White outer body of a robotic mower. It floats on rubber feet to sense bumps. Datum: floor at mid-length, nose toward −x; mm.

- Feet, M4 studs: (−195, ±176, 175).
- Sensor magnets, 6 x 3: (−110, ±162, 173).
- Front skirt, 4.2 mm screws: (−303, ±70, 135.5), (−265, ±190, 131), (−155, 205, 139), (−155, −205, 137.5), (40, 204, 162), (48, −180, 212.5).
- Rear skirt, same screws: (160, ±134, 241), (228, ±132, 241). Its arches have radius 130 about x 194, z 110.
- Tail panel meets it from (254, 259) to (326, 272) in x, z.
- Fixed top housing inside: front x −274, half width 154 at x −212 and 107 at x 194, tail x 311. The shell moves 7 mm rearward.
- Edge cutter on −y, up to z 205.
- 145 N bump; sun, hosing. 50,000 yearly.

It lies in the sun for years and has to stay white. ASA holds its colour and is moulded in it, so there is no paint to pay for or to scratch. One injection-moulded skin, 3.5 mm thick, spans the machine.

The opening leaves about 9 mm in front of the top housing, because the shell moves 7 mm rearward and would otherwise strike it. The lower edge follows the neighbours: low at the nose, high over the edge cutter, and 0.4 mm outside the arches' trim.

Everything fastens from below, so no screw shows. The bosses hang from the inside and are cored right up to their roots. Those for the feet have seats of 5 x 8 mm for threaded inserts, since the feet carry the bump and have M4 studs. The magnets sit in 6.1 mm pockets with room for glue. The sides lean by 2° and let the part leave its mould.

On a plain skin the bosses would show as sink marks in the visible face: their walls are 2.8 to 3.8 mm thick at the root, and a 3.5 mm skin hides only about 2.1 mm (60%). So a recess 1 mm deep round each root, and cores that run 1 mm into the skin, thin it there to 2.5 mm. The largest ball that fits into the junction is then about 3.3 to 4.0 mm across; a 2.1 mm rib on the plain skin makes 3.5 + 2.1² / (4 x 3.5) = 3.8 mm. At (−265, ±190) and (−155, ±205), where the flank is steepest, it is still about 4.4 mm, so a faint mark may remain there.

The bosses for the feet and for the front skirt, which takes the blow, also have four ribs each, to carry the bump past the recess into the skin around. These are 1.4 mm thick at their lower edge and at most 2.1 mm at the skin.

The model, in build123d:

```python
"""Shell."""

import math
from functools import cache
from build123d import *

def slope(angle):
    return math.tan(math.radians(angle))


def both(spots):
    """Places on the right, and the same on the left."""
    return [(x, side * y, *rest) for x, y, *rest in spots for side in (1, -1)]


PIN_DRAFT = 0.6
SEAM = 0.4  # between two mouldings that meet in view
AXLE_X, AXLE_Z = 194, 110
ARCH_TRIM_R = 130
FOOT_Z, SIDE_DRAFT = 130, 2
SHELL = [
    ((-327, 0), 136, 136, (0.4, 0.6), (-309, 0, 164), (-283, 0, 177)),
    ((-326, 128), 136, 136, (0.4, 0.6), (-308, 110, 164), (-283, 109, 177)),
    ((-320, 158), 137, 137, (0.35, 0.62), (-301, 132, 168), (-279, 124, 179)),
    ((-291, 191), 139, 139, (0.3, 0.65), (-277, 153, 183), (-262, 140, 189)),
    ((-255, 213), 142, 142, (0.3, 0.65), (-248, 166, 195), (-240, 150, 199)),
    ((-225, 218), 145, 145, (0.3, 0.65), (-214, 170, 204), (-212, 158, 208)),
    ((-140, 218), 153, 155, (0.3, 0.62), (-140, 169, 215), (-140, 152, 220)),
    ((-60, 218), 160, 187, (0.35, 0.6), (-60, 164, 225), (-60, 143, 231)),
    ((20, 219), 169, 213, (0.45, 0.55), (20, 159, 235), (20, 134, 243)),
    ((66, 220), 184, 224, (0.6, 0.5), (70, 155, 242), (70, 128, 250)),
    ((106, 221), 214, 231, (0.7, 0.35), (115, 151, 250), (115, 123, 257)),
    ((148, 222), 237, 240, (0.8, 0.2), (155, 148, 259), (155, 119, 263)),
    ((194, 222), 245, 245, (0.85, 0.1), (196, 144, 266), (196, 114, 269)),
    ((242, 221), 236, 236, (0.87, 0.15), (240, 139, 271), (235, 110, 274)),
    ((280, 210), 222, 222, (0.93, 0.2), (282, 130, 276), (265, 105, 279)),
    ((330, 165), 205, 205, (0.93, 0.2), (317, 110, 280), (294, 89, 284)),
    ((346, 100), 200, 200, (0.7, 0.3), (335, 80, 282), (312, 55, 287)),
    ((348, 0), 200, 200, (0.7, 0.3), (339, 0, 283), (316, 0, 288)),
]
HEM_FRONT = [(-400, 131), (-322, 131), (-243, 123)]  # the shell's lower edge from the side, x and z
HEM_RIGHT = [(71, 153)]
HEM_LEFT = [(-117, 136), (-100, 152), (-62, 174), (-15, 192), (50, 207), (122, 219)]  # it rises over the trimmer
TAIL_SEAM = [(252, 227), (254, 259), (297, 265), (326, 272), (360, 272)]  # between shell and tail panel
SKIRT_WALL = 3.5  # and that of the shell
BIG_PILOT = 3.3
BIG_BOSS = 8.4
INSERT_D, INSERT_L = 5, 8  # the maker's hole for the M4 heat-set insert
MAGNET_D, MAGNET_H = 6, 3
MAGNET_SEAT = MAGNET_D + 0.1
SKIRT_LUGS = [(x, side * y, z, root_x, side * root_y) for x, y, z, root_x, root_y in ((-303, 70, 135.5, -321, 70), (-265, 190, 131, -270, 198)) for side in (1, -1)]  # screw, top, root
SKIRT_LUGS += [(-155, 205, 139, -155, 212), (-155, -205, 137.5, -155, -212), (40, 204, 162, 40, 211.5), (48, -180, 212.5, 48, -210.5)]
ARCH_SCREWS, ARCH_SCREW_Z = both([(160, 134), (228, 132)]), 241
FRONT_FEET = both([(-195, 176)])
FOOT_H = 25
FRONT_BUMPS = both([(-110, 162)])
BUMP_Z = 173
TUB_WALL = 4
FLANGE_Z = 146
FLANGE_TOP = FLANGE_Z + TUB_WALL
FOOT_TOP = FLANGE_TOP + FOOT_H
RECESS, RECESS_D = 1, 5  # in the skin round each boss, against sink marks: its depth, and how much wider than the boss it is
RIB_T, RIB_REACH = 1.4, 12  # at the lower edge; from the boss's axis
RIB_Z = [152, 152, 150, 150, 154, 154, 170, 218, 184, 184]  # lower edges at the skirt's screws and the feet, clear of the chassis in a bump


def pins(spots, z0, z1, d, draft=PIN_DRAFT, on=Plane.XY):
    """Round posts or core pins, d across at z1 and wider toward z0."""
    root = d / 2 + abs(z1 - z0) * slope(draft)
    feet = [on * Location((x, y, z0), (0 if z1 > z0 else 180, 0, 0)) for x, y, *_ in spots]
    one = Solid.make_cone(root, d / 2, abs(z1 - z0)) if draft else Solid.make_cylinder(root, abs(z1 - z0))
    return [one.moved(foot) for foot in feet]


def across(edges, y0, y1):
    """A profile of (x, z) corners drawn from y0 to y1. A pair of points in place of a corner is an arc through the first to the second."""
    lines, last = [], edges[0]
    for step in [*edges[1:], edges[0]]:
        spots = [Vector(x, y0, z) for x, z in ([last, *step] if isinstance(step[0], tuple) else [last, step])]
        lines.append(Edge.make_three_point_arc(*spots) if len(spots) == 3 else Edge.make_line(*spots))
        last = (spots[-1].X, spots[-1].Z)
    return Solid.extrude(Face(Wire(lines)), (0, y1 - y0, 0))


def rates(points, steps):
    """Tangents of a curve through the points that never overshoots them."""
    runs = [(b - a) / h for a, b, h in zip(points, points[1:], steps)]
    mean = lambda p, q, g, h: 3 * (g + h) / ((2 * h + g) / p + (h + 2 * g) / q) if p * q > 0 else 0
    return [runs[0], *(Vector(*(mean(p, q, g, h) for p, q in zip(a, b))) for a, b, g, h in zip(runs, runs[1:], steps, steps[1:])), runs[-1]]


def ring_rates(ring, steps):
    return rates([ring[-1], *ring, ring[0]], [steps[-1], *steps])[1:-1]


def ring_edges(ring, steps, cuts):
    """A closed smooth rail through the stations, in one edge from each cut to the next."""
    ways, edges = ring_rates(ring, steps), []
    for a, b in zip(cuts, [*cuts[1:], cuts[0] + len(ring)]):
        at = [k % len(ring) for k in range(a, b + 1)]
        marks = [sum(steps[k] for k in at[:n]) for n in range(len(at))]
        poles = [p for k, n in zip(at, at[1:]) for p in (ring[k] + ways[k] * steps[k] / 3, ring[n] - ways[n] * steps[k] / 3)]
        edges.append(Edge.make_bspline([ring[at[0]], *poles, ring[at[-1]]], sorted(2 * marks + 2 * [0, marks[-1]]), 3))
    return edges


def closed(right, left=None):
    """All stations of a rail, anticlockwise from the nose, from those of its right and left side."""
    left = [Vector(p[0], -p[1], p[2]) for p in left or right]
    return left + [Vector(*p) for p in right[::-1] if p[1]]


def spacing(ring):
    return [(b - a).length for a, b in zip(ring, ring[1:] + ring[:1])]


def stood_out(ring, steps, by, z):
    """The rail moved out in plan, at other heights."""
    ways = [Vector(w.Y, -w.X).normalized() for w in ring_rates(ring, steps)]
    pick = lambda value, k: value[k] if isinstance(value, list) else value
    return [Vector(p.X, p.Y, pick(z, k)) + w * pick(by, k) for k, (p, w) in enumerate(zip(ring, ways))]


def curved(a, control, b, count=4):
    """Rails on a parabola from a to b."""
    return [[p * (1 - t) ** 2 + c * 2 * t * (1 - t) + q * t * t for p, c, q in zip(a, control, b)] for t in (k / count for k in range(count + 1))]


def hull(bands, steps, cuts, wall=0):
    """A solid through bands of rails, from the bottom up; the first and last rail are flat. With wall, the room inside it."""
    normals = []
    for rails in bands:
        ups = [[b - a for a, b in zip(rails[max(k - 1, 0)], rails[min(k + 1, len(rails) - 1)])] for k in range(len(rails))]
        normals.append([[w.cross(u).normalized() for w, u in zip(ring_rates(rail, steps), up)] for rail, up in zip(rails, ups)])
    for low, high in zip(normals, normals[1:]):
        low[-1] = high[0] = [(a + b) / (1 + a.dot(b)) for a, b in zip(low[-1], high[0])]
    for k, past in ((0, 1), (-1, -1)):
        normals[k][k] = [Vector(n.X, n.Y).normalized() + Vector(0, 0, past) for n in normals[k][k]]
    lines = [[ring_edges([p - n * wall for p, n in zip(rail, way)], steps, cuts) for rail, way in zip(rails, ways)] for rails, ways in zip(bands, normals)]
    faces = [Face(Wire(lines[0][0])), Face(Wire(lines[-1][-1]))]
    for rails in lines:
        faces += map(Face.make_surface_from_curves, *rails) if len(rails) == 2 else Shell.make_loft(map(Wire, rails)).faces()
    solids = (Solid(Shell(faces[k:] + faces[:k])) for k in range(len(faces)))  # the first face can turn it inside out
    return next(solid for solid in solids if solid.volume > 0)


def on_arch(x, r=ARCH_TRIM_R):
    return x, AXLE_Z + math.sqrt(r * r - (x - AXLE_X) ** 2)


@cache
def shell_foot():
    ring = closed([(*row[0], FOOT_Z) for row in SHELL])
    return ring, [(a + b) / 2 for a, b in zip(spacing(ring), spacing(closed([row[4] for row in SHELL])))]


SHELL_CUTS = [2, 5, 9, 14, 20, 25, 29, 32]


@cache
def shell_body(wall=0):
    foot, steps = shell_foot()
    heights = [p.Z for p in closed([(*row[0], row[1]) for row in SHELL], [(*row[0], row[2]) for row in SHELL])]
    crease = stood_out(foot, steps, [(FOOT_Z - z) * slope(SIDE_DRAFT) for z in heights], heights)
    floor = stood_out(foot, steps, (FOOT_Z - 100) * slope(SIDE_DRAFT), 100)
    shoulder, edge = (closed([row[k] for row in SHELL]) for k in (4, 5))
    swell = [row[3] for row in SHELL + SHELL[-2:0:-1]]
    control = [Vector(p.X + (q.X - p.X) * a, p.Y + (q.Y - p.Y) * a, p.Z + (q.Z - p.Z) * b) for p, q, (a, b) in zip(crease, shoulder, swell)]
    ledge = [q + (q - p).normalized() * 8 for p, q in zip(shoulder, edge)]
    top = [Vector(p.X * 0.7, p.Y * 0.6, 310) for p in ledge]
    return hull([[floor, crease], curved(crease, control, shoulder), [shoulder, ledge], [ledge, top]], steps, SHELL_CUTS, wall)


def shell_opening():
    steps, edge = shell_foot()[1], closed([(*row[5][:2], 0) for row in SHELL])
    return hull([[stood_out(edge, steps, 0.6, 150), stood_out(edge, steps, -0.6, 330)]], steps, [1, 6, 10, 15, 19, 24, 28, 33])


def below_hem(lift=0):
    """All that lies under the shell's lower edge."""
    r, tail = ARCH_TRIM_R + SEAM + lift, [(x - lift, z + lift) for x, z in TAIL_SEAM]
    sides = []
    for hem, y in ((HEM_RIGHT, 400), (HEM_LEFT, -400)):
        line = [(x, z + lift) for x, z in HEM_FRONT + hem[:-1]] + [on_arch(hem[-1][0], r), (on_arch(AXLE_X, r), on_arch(tail[0][0], r)), *tail[1:]]
        sides.append(across([(-500, 0), (-500, line[0][1]), *line[1:-1], (500, line[-1][1]), (500, 0)], 0, y))
    return sides


def tubes(spots, z0, z1, d, bore, on=Plane.XY):
    """Bosses cored right down to their root at z0."""
    return [post - hole for post, hole in zip(pins(spots, z0, z1, d, on=on), pilots(spots, z1, z0, bore, on))]


def pilots(spots, mouth, bottom, d, on=Plane.XY):
    """Cored holes, a little over d at the mouth."""
    return pins(spots, mouth, bottom, d + 0.1 - 2 * abs(bottom - mouth) * slope(PIN_DRAFT), on=on)


def seat_posts(spots, root, z, d, deep):
    """Posts with a straight seat for a magnet or an insert."""
    return [post - seat for post, seat in zip(tubes(spots, root, z, d + 5, d - 0.8), pins(spots, z, z + deep, d, 0))]


def ribs(x, y, z):
    """Four ribs from a boss into the skin around, thinnest at their lower edge z. They begin within the boss's wall."""
    rails = []
    for rise in (0, 40):
        lean = rise * slope(PIN_DRAFT)
        half, tip = RIB_T / 2 + lean, RIB_REACH + lean
        rails.append(Wire.make_polygon([(a, b, z + rise) for a, b in ((3.5, -half), (tip, -half), (tip, half), (3.5, half))]))
    one = Solid.make_loft(rails, ruled=True)
    return [one.moved(Pos(x, y, 0) * Rot(0, 0, turn)) for turn in (0, 90, 180, 270)]


bosses = [boss for x, y, z, *_ in SKIRT_LUGS for boss in tubes([(x, y)], z + 55, z, BIG_BOSS, BIG_PILOT)]
bosses += tubes(ARCH_SCREWS, 280, ARCH_SCREW_Z, BIG_BOSS, BIG_PILOT) + seat_posts(FRONT_BUMPS, 230, BUMP_Z, MAGNET_SEAT, MAGNET_H)
bosses += seat_posts(FRONT_FEET, 215, FOOT_TOP, INSERT_D, INSERT_L)
bosses += [rib for (x, y, *_), z in zip(SKIRT_LUGS + FRONT_FEET, RIB_Z) for rib in ribs(x, y, z)]
# round each boss, and in its core, the room inside reaches further into the skin
wells = [well for x, y, z, *_ in SKIRT_LUGS for well in pins([(x, y)], z, z + 55, BIG_BOSS + RECESS_D)]
wells += pins(ARCH_SCREWS, ARCH_SCREW_Z, 280, BIG_BOSS + RECESS_D) + pins(FRONT_BUMPS, BUMP_Z, 230, MAGNET_SEAT + 5 + RECESS_D)
wells += pins(FRONT_FEET, FOOT_TOP, 215, INSERT_D + 5 + RECESS_D)
room = shell_body(SKIRT_WALL).fuse(*[well & shell_body(SKIRT_WALL - RECESS) for well in wells])
with BuildPart() as shell:
    add(shell_body())
    add([shell_opening(), *below_hem()], mode=Mode.SUBTRACT)
    add(room.cut(*bosses), mode=Mode.SUBTRACT)

result = shell.part
```
